Each of the two rams in a pin-retracting cylinder is joined to its drive link by an upright pin; 1,200 are needed a year. Taking the ram's axis as datum, the pin passes through a 6 mm hole in the ram and a 6 mm bush in the link between. A spot face 9 mm across lies 7 mm above the axis.

The pin also has to stop the ram turning. Guide plates above and below, from 16.2 to 21 mm off the axis, have slots 6.03 mm wide for it to run in over 25 mm of travel. The link pushes with up to 1,006 N. An inductive unit of 2 mm range, 11.2 mm above the axis and with its face 5 mm to one side of it, must detect the pin. With the upper plate removed, it should lift out by hand.

One diameter does for hole, bush and slots: 5.99 mm slips into the ram and leaves 0.04 mm in the slots. The ends reach 20.8 mm from the axis, nearly the plates' full depth, because the further out they bear, the less the ram can turn. In double shear the pin sees 1,006 / (2 x 28 mm²) = 18 MPa.

A plain pin would stand 2 mm from the sensing face, right at the end of its range. An 8 mm collar brings that to 1 mm. The collar runs from the spot face to 0.2 mm below the upper plate, so it also keeps the pin in place without a clip, and the pin comes free when the plate is lifted.

The ends slide on hardened flanks, so I turn it from 100Cr6, harden it through and grind it on both sides of the collar in one holding, which keeps the two ends in line.

The part in CadQuery (millimetres):

```python
"""Ram pin."""

import cadquery as cq

HEIGHT = 50
MID = HEIGHT / 2
FLOOR_Z = 8
POCKET_DEPTH = 4
GUIDE_T = 4.8
POCKET_FLOOR = MID - FLOOR_Z + POCKET_DEPTH  # from the middle
GUIDE_FACE = POCKET_FLOOR - GUIDE_T
TAIL_FACE_AT = 7
PIN_D = 6
PIN_PLAY = 0.01
PIN_CHAMFER = 0.4
RAM_COLLAR_D, RAM_PIN_FLOAT = 8, 0.2  # the ram pin is a slip fit, shut in by its collar under the upper plate


def chamfered(d, low, high, edge):
    """Section of a plain pin."""
    r = d / 2
    return [(0, low), (r - edge, low), (r, low + edge), (r, high - edge), (r - edge, high), (0, high)]


def ram_pin_section():
    """z = 0 is the ram's axis. Both ends run in the guide plates' slots."""
    r, collar, end, top = (PIN_D - PIN_PLAY) / 2, RAM_COLLAR_D / 2, POCKET_FLOOR - RAM_PIN_FLOAT, GUIDE_FACE - RAM_PIN_FLOAT
    shank = chamfered(2 * r, -end, end, PIN_CHAMFER)
    return [*shank[:3], (r, TAIL_FACE_AT), (collar, TAIL_FACE_AT), (collar, top), (r, top), *shank[3:]]


result = cq.Workplane("XZ").polyline(ram_pin_section()).close().revolve(360, (0, 0, 0), (0, 1, 0))
```
